- Upper half of a hexacopter's load-bearing body, joined for good to a lower shell. 300 a year, outdoors.
- Datum: centre of the joint plane, z up, nose toward -y.
- Body outline at the joint: corners (±66.5, ±186) and (±129, ±97).
- Six arm sockets, 42 mm across, at 60° steps from +x. Their axes pass 21.5 mm under the datum and rise 5°. Each seat runs from 198 to 244 mm along its axis; a 10 mm wide band of 46.8 mm bore goes over its end.
- Each arm brings 53 N m of upward bending. Two legs, on the lower shell under the arms at 0° and 180°, bring bending too at landing.
- A flat deck, 164 × 275 mm, must go in from above.
- Canopy: M2.5 screws at (±105, 0 and ±84), z 26.5, and at (±62, -156) and (0, 156), z 33.5. A foam ring seals it round the opening. Its edge lies at z 28, but between y ±97 and ±172 it rises, to z 41 at y ±122.
- Two cross bars: M4 at (±89, ±41), z 26.5.
- Antennas at (±174, 0), z 24: M3 at y ±19, and a lead through the middle.
- Nose and tail panels, one on each end wall: two 2.9 mm tapping screws from inside at x ±28, and a 10 mm hole for leads at x 0, all at z 0.

The shell must carry six bending moments from the arms, and two from the legs, round a large hole in its top. I cast it in A356 by the investment process, which gives 1.7 mm walls, the upper halves of six hollow stubs and all bosses in one piece. The alloy also welds, so the joint to the lower shell can be a butt weld, followed by T6 hardening. Threads are cut after that.

The opening is about 188 × 295 mm, which passes the deck. A lip 8 mm deep stiffens its edge. The cross bars close the opening, so their screws stand in ledges at its sides. Ribs 2.4 mm thick lead the side arms' and the legs' moments from the stubs into the top, and are 16 mm deep at the side wall.

Each arm socket lies in a half seat of 42.4 mm, which leaves 0.2 mm all round for adhesive. A cross rib carries its inner end. The stub's nose is round, 46.4 mm across, for the band. The three end screws of the canopy stand on raised pads.

The part in build123d (millimetres):

```python
"""Upper shell. Here the joint plane lies at z = 594, so the datum is (0, 0, 594)."""

import math
from functools import cache
from build123d import *

ARM_ANGLES = [0, 60, 120, 180, 240, 300]
DIHEDRAL = 5
ARM_Z = 572.5  # where the arms' axes meet
DRAFT = 1.5
PIN_DRAFT = 0.6
TAP_DRILL = {2.5: 2.05, 3: 2.5, 4: 3.3, 5: 4.2}
BOSS, THREAD, DRILLED = {2.5: 5.6, 3: 6.2, 4: 8}, {2.5: 5.8, 3: 7.2, 4: 8.5}, {2.5: 7, 3: 8.4, 4: 10}  # the body's bosses and their blind threads
BOSS_DEPTH = {d: depth + 2 for d, depth in DRILLED.items()}
BODY_PLAN = [(66.5, 186, 12), (129, 97, 25)]  # a quarter of the plan: x, y, corner radius
BULKHEAD_Y = BODY_PLAN[0][1]
PARTING_Z = 594
RIM_Z = 622
RIM_NOTCH = [(97, 0), (122, 13), (172, 0)]  # the canopy's edge rises over the corner stubs: y, rise
BODY_WALL = 1.7
BODY_DRAFT = 2.5
SHOULDER_RADIUS = 2.5
SOCKET_BOND = 0.2  # round sockets and bands; a 60 degree jig holds the seats on six mandrels for welding, and the sockets while they cure
STUB_END = 244
STUB_BAND = (49.4, 46.8, 10)  # outside, bore, width: it hoops the stub where the arm bears on it
LEG_STUB_WALL = 2.4
CORNER_STUB = [(150, 43, 25, 41, 12), (175, 36, 24.5, 37.5, 13), (200, 29, 23, 30.5, 16), (225, 24.8, 22.8, 26.2, 21), (250, 24, 24.4, 23.8, 23)]
SIDE_STUB = [(112, 38, 23, 41, 9), (145, 34, 22.8, 38, 10), (180, 31, 22.6, 32, 12), (215, 26.2, 22.6, 27.2, 19), (250, 24, 24.4, 23.8, 23)]
STUB_ROOM_END = (238, 18, 18, 19, 17)  # the stub's room dies away into the socket's seat
HATCH = [(46, -152), (94, -85), (94, 85), (52, 143)]  # half of the opening under the canopy
HATCH_LIP = 8  # it stiffens the opening's edge
STRUT_X = 89
STRUT_Y = 41
KNEE, KNEE_Y, KNEE_END = (2.4, 16), 24, 170  # ribs lead the side arms' and the legs' moments from the stubs' tops into the shell's top: thickness, depth at the side wall
PANEL_SCREW_X, PANEL_SEAT = 28, (182, 186.5)
BULKHEAD_PORT = 10
COAX_PORT = 6.5
CANOPY_SCREWS = [*[(x, y) for x in (-105, 105) for y in (-84, 0, 84)], (-62, -156), (62, -156), (0, 156)]
CANOPY_PAD = 5  # the three end screws stand on pads
CANOPY_GAP = 1.5  # rain runs out under the canopy's edge
SOCKET_START = 198
SOCKET_OD = 42
SOCKET_BOLT_S = 203
MAST_X = 174
MAST_Z = 618
MAST_D = 30
MAST_EARS = 19


def tan(degrees):
    return math.tan(math.radians(degrees))


def polar(radius, degrees):
    return radius * math.cos(math.radians(degrees)), radius * math.sin(math.radians(degrees))


def both_sides(half):
    """An outline from its +x half, which runs toward +y."""
    return [*half, *[(-x, y) for x, y in reversed(half)]]


def rounded_outline(corners, radius):
    with BuildSketch() as outline:
        with BuildLine():
            FilletPolyline(*corners, radius=radius, close=True)
        make_face()
    return outline.sketch


def post(diameter, z0, z1, draft=PIN_DRAFT):
    """A boss or core pin of that diameter at its free end z1, widening toward its root z0."""
    length = abs(z1 - z0)
    return Solid.make_cone(diameter / 2 + length * tan(draft), diameter / 2, length, Plane((0, 0, z0), z_dir=(0, 0, z1 - z0)))


def boss(d, z0, z1):
    """Of the body, for a thread of that size."""
    return post(BOSS[d], z0, z1)


def rod(diameter, start, end):
    way = Vector(end) - Vector(start)
    return Solid.make_cylinder(diameter / 2, way.length, Plane(start, z_dir=way))


def drafted(outline, z0, z1, draft=DRAFT):
    """The outline at z0, drawn in by the draft toward z1."""
    with BuildPart() as block:
        with BuildSketch(Plane.XY.offset(z0)):
            add(outline)
        extrude(amount=z1 - z0, taper=draft)
    return block.part


def rectangle(width, height, radius=0, at=(0, 0)):
    with BuildSketch() as outline:
        with Locations(at):
            RectangleRounded(width, height, radius) if radius else Rectangle(width, height)
    return outline.sketch


def turned(section):
    """A round piece from its half section, as (radius, z) corners."""
    with BuildPart() as piece:
        with BuildSketch(Plane.XZ):
            Polygon(*section, align=None)
        revolve(axis=Axis.Z)
    return piece.part


def tapped_hole(d, thread, drill):
    """A blind one, from z = 0 downward."""
    r = TAP_DRILL[d] / 2
    return turned([(0, 0), (d / 2, 0), (d / 2, -thread), (r, -thread), (r, -drill), (0, -drill - r / tan(59))])


ARMS = [Rot(0, 0, angle) * Pos(0, 0, ARM_Z) * Rot(0, -DIHEDRAL, 0) for angle in ARM_ANGLES]
ALONG = Plane.YZ.location  # lays a turned piece's axis along x, and its y upward


def body_plan(inset=0.0):
    (end_x, end_y, end_r), (side_x, side_y, side_r) = BODY_PLAN
    with BuildSketch() as plan:
        Polygon(*both_sides([(end_x, -end_y), (side_x, -side_y), (side_x, side_y), (end_x, end_y)]), align=None)
        fillet([v for v in plan.vertices() if abs(v.X) > end_x + 1], side_r)
        fillet([v for v in plan.vertices() if abs(v.Y) > end_y - 1], end_r)
        if inset:
            offset(amount=-inset)
    return plan.sketch


def under_rim(drop=0.0):
    """All that lies under the canopy's edge, lowered by drop."""
    line = [(y, RIM_Z + rise - drop) for y, rise in [*RIM_NOTCH, (320, 0)]]
    with BuildPart() as under:
        with BuildSketch(Plane.YZ):
            Polygon(*both_sides([(320, 500), *reversed(line)]), align=None)
        extrude(amount=320, both=True)
    return under.part


def stub(rows, side, inset=0.0):
    """The upper (1) or lower (-1) half of a stub along +x; with inset, its room, which reaches past the parting."""
    rows = [(r, w - inset, (up if side > 0 else down) - inset, corner - inset) for r, w, up, down, corner in rows]
    if inset:
        r, w, up, down, corner = STUB_ROOM_END
        rows[-1] = (r, w, up if side > 0 else down, corner)
    with BuildPart() as half:
        for r, w, h, corner in rows:
            base, shoulder = -side * bool(inset), w - h * tan(BODY_DRAFT)
            with BuildSketch(Plane.YZ.offset(r).shift_origin((r, 0, PARTING_Z))) as section:
                Polygon(*both_sides([(w, base), (shoulder, side * h)][::side]), align=None)
                fillet([v for v in section.vertices() if abs(v.Y) > 2], min(corner, h - 0.5, shoulder - 0.3))
        loft()
    return half.part


def stubs(side, inset=0.0):
    halves = {True: stub(SIDE_STUB, side, LEG_STUB_WALL if inset and side < 0 else inset), False: stub(CORNER_STUB, side, inset)}
    return [Rot(0, 0, angle) * halves[angle % 180 == 0] for angle in ARM_ANGLES]


def band_seat():
    """It leaves the round nose that a stub's band is bonded on, in the arm's frame."""
    r, start = STUB_BAND[1] / 2 - SOCKET_BOND, STUB_END - STUB_BAND[2] - 0.2
    return ALONG * turned([(r, start), (r + 6, start - 6), (r + 12, start - 6), (r + 12, STUB_END + 15), (r, STUB_END + 15)])


def saddle(side):
    """The rib that carries the inner end of an arm socket."""
    root = PARTING_Z + side * 40
    return drafted(rectangle(BODY_WALL + 0.6, 80, at=(SOCKET_BOLT_S, 0)), root, PARTING_Z - side * 2, PIN_DRAFT)


def stub_end(side):
    """It leaves the face that an arm socket's flange bears on, in the arm's frame."""
    with BuildPart() as end:
        with BuildSketch(Plane.YZ.offset(STUB_END)):
            Polygon(*both_sides([(27, -27), (30, 27)]), align=None)
        extrude(amount=12)
        if side < 0:
            with BuildSketch(Plane.XZ):
                Polygon((STUB_END + 8, -28), (STUB_END + 20, -28), (STUB_END + 20, 20), align=None)
            extrude(amount=32, both=True, mode=Mode.SUBTRACT)
    return end.part


def socket_seat(side):
    """The bonded seat of an arm socket, in the arm's frame."""
    r = SOCKET_OD / 2 + SOCKET_BOND
    with BuildPart() as seat:
        with BuildSketch(Plane.YZ.offset(SOCKET_START - 1)):
            Circle(r)
            if side < 0:
                Polygon(*both_sides([polar(r, -BODY_DRAFT), (r + 25 * tan(BODY_DRAFT), 24)]), align=None)
        extrude(amount=STUB_END - SOCKET_START + 2)
        if side < 0:
            add(stub_end(side))
    return seat.part


def bulkhead_rods(diameter, spots, y0, y1):
    return [rod(diameter, (x, end * y0, PARTING_Z), (x, end * y1, PARTING_Z)) for end in (-1, 1) for x in spots]


def bulkhead_holes(side):
    """For the panels' screws and leads; the cores that form them end in leaning faces."""
    holes = bulkhead_rods(3.2, (-PANEL_SCREW_X, PANEL_SCREW_X), 178, BULKHEAD_Y + 4) + bulkhead_rods(BULKHEAD_PORT, [0], 178, BULKHEAD_Y + 4)
    with BuildPart() as cores:
        add(drafted(rectangle(100, 2 * BULKHEAD_Y + 5), PARTING_Z - 6 * side, PARTING_Z + 6 * side, 5))
        add(Compound(holes), mode=Mode.INTERSECT)
    return cores.solids()


def panel_seats():
    """Flat seats on the bulkheads for the panels' bosses."""
    return bulkhead_rods(7, (-PANEL_SCREW_X, PANEL_SCREW_X), BULKHEAD_Y - 1, PANEL_SEAT[1])


def screw_ribs(side):
    """Ribs inside the bulkheads, on which the panels' screws bear."""
    spots = [(x, end * (PANEL_SEAT[0] + 2)) for x in (-PANEL_SCREW_X, PANEL_SCREW_X) for end in (-1, 1)]
    return [drafted(rectangle(7.6, 4, at=spot), PARTING_Z - 2 * side, PARTING_Z + 44 * side, -0.5) for spot in spots]


def blind(place, d):
    return place, d, THREAD[d], DRILLED[d]


def hatch_outline(grow=0.0):
    with BuildSketch() as outline:
        add(rounded_outline(both_sides(HATCH), 15))
        if grow:
            offset(amount=grow)
    return outline.sketch


def canopy_pad_z(x, y):
    """Where a canopy boss stands on the body."""
    return RIM_Z - CANOPY_GAP + (CANOPY_PAD + 2 if abs(y) > RIM_NOTCH[0][0] else 0)


MAST_SCREWS = [(x, y) for x in (MAST_X, -MAST_X) for y in (-MAST_EARS, MAST_EARS)]
STRUT_SCREWS, STRUT_Z = [(x, y) for y in (-STRUT_Y, STRUT_Y) for x in (-STRUT_X, STRUT_X)], RIM_Z - CANOPY_GAP


def strut_ledges():
    """The struts' ends lie on them, inside the gasket."""
    return [drafted(rectangle(BOSS[4] + 4, BOSS[4] + 0.4, 4, at=(x + math.copysign(1.8, x), y)), STRUT_Z, STRUT_Z - BOSS_DEPTH[4], PIN_DRAFT) for x, y in STRUT_SCREWS]


def knees():
    (thickness, depth), start = KNEE, HATCH[1][0] + 1
    with BuildPart() as ribs:
        for y, end in ((KNEE_Y, KNEE_END), (STRUT_Y, BODY_PLAN[1][0] + 20)):
            with BuildSketch(Plane.XZ.offset(y - thickness / 2), Plane.XZ.offset(-y - thickness / 2)):
                Polygon((start, RIM_Z), (start, STRUT_Z - HATCH_LIP + 0.5), (BODY_PLAN[1][0], STRUT_Z - depth), (end, STRUT_Z - 4), (end, RIM_Z), align=None)
            extrude(amount=thickness)
        mirror(about=Plane.YZ)
    return ribs.solids()


@cache
def upper_shell_outside():
    with BuildPart() as outside:
        add(drafted(body_plan(SHOULDER_RADIUS), PARTING_Z, RIM_Z + 20, DRAFT))
        add(under_rim(CANOPY_GAP + SHOULDER_RADIUS), mode=Mode.INTERSECT)
        offset(amount=SHOULDER_RADIUS, kind=Kind.ARC)
        split(bisect_by=Plane.XY.offset(PARTING_Z), keep=Keep.TOP)
        add(stubs(1))
        with Locations(*ARMS):
            add(stub_end(1), mode=Mode.SUBTRACT)
        add([arm * band_seat() for arm in ARMS], mode=Mode.SUBTRACT)
        add(panel_seats())
        with Locations((-MAST_X, 0), (MAST_X, 0)):
            add(drafted(rectangle(MAST_D + 3, 2 * MAST_EARS + 11, 14), MAST_Z - 6, MAST_Z, 8))
            add(post(COAX_PORT, MAST_Z + 1, MAST_Z - 6), mode=Mode.SUBTRACT)
        split(bisect_by=Plane.XY.offset(PARTING_Z), keep=Keep.TOP)
        add(drafted(hatch_outline(), RIM_Z + 15, RIM_Z - 12, 0.5), mode=Mode.SUBTRACT)
        add(strut_ledges())
        for x, y in CANOPY_SCREWS:
            if canopy_pad_z(x, y) > RIM_Z:
                add(Pos(x, y) * post(8, RIM_Z - 2.5, canopy_pad_z(x, y), 3))
    return outside.part


def hatch_lip():
    with BuildPart() as lip:
        add(drafted(hatch_outline(BODY_WALL), RIM_Z + 15, RIM_Z - 12, 0.5))
        add(drafted(hatch_outline(-3), RIM_Z + 16, RIM_Z - 13, 0.5), mode=Mode.SUBTRACT)
        add(under_rim(CANOPY_GAP + HATCH_LIP), mode=Mode.SUBTRACT)
    return lip.part


@cache
def upper_shell_room():
    with BuildPart() as room:
        add(drafted(body_plan(BODY_WALL), PARTING_Z - 1, RIM_Z + 20, DRAFT))
        add(under_rim(CANOPY_GAP + BODY_WALL), mode=Mode.INTERSECT)
        add(hatch_lip(), mode=Mode.SUBTRACT)
        add(stubs(1, BODY_WALL))
        with Locations(*[Rot(0, 0, angle) for angle in ARM_ANGLES]):
            add(saddle(1), mode=Mode.SUBTRACT)
        add([*screw_ribs(1), *strut_ledges(), *knees()], mode=Mode.SUBTRACT)
        with Locations(*MAST_SCREWS):
            add(boss(3, MAST_Z, MAST_Z - BOSS_DEPTH[3]), mode=Mode.SUBTRACT)
        for x, y in CANOPY_SCREWS:
            add(Pos(x, y) * boss(2.5, RIM_Z + 10, canopy_pad_z(x, y) - BOSS_DEPTH[2.5]), mode=Mode.SUBTRACT)
        with Locations(*ARMS):
            add(socket_seat(1))
        add(bulkhead_holes(1))
    return room.part


def upper_shell_threads():
    threads = [blind(Pos(x, y, canopy_pad_z(x, y)), 2.5) for x, y in CANOPY_SCREWS]
    return threads + [blind(Pos(x, y, z), d) for spots, z, d in ((MAST_SCREWS, MAST_Z, 3), (STRUT_SCREWS, STRUT_Z, 4)) for x, y in spots]


with BuildPart() as shell:
    add(upper_shell_outside())
    add(upper_shell_room(), mode=Mode.SUBTRACT)
    add([place * tapped_hole(*sizes) for place, *sizes in upper_shell_threads()], mode=Mode.SUBTRACT)

result = shell.part
```
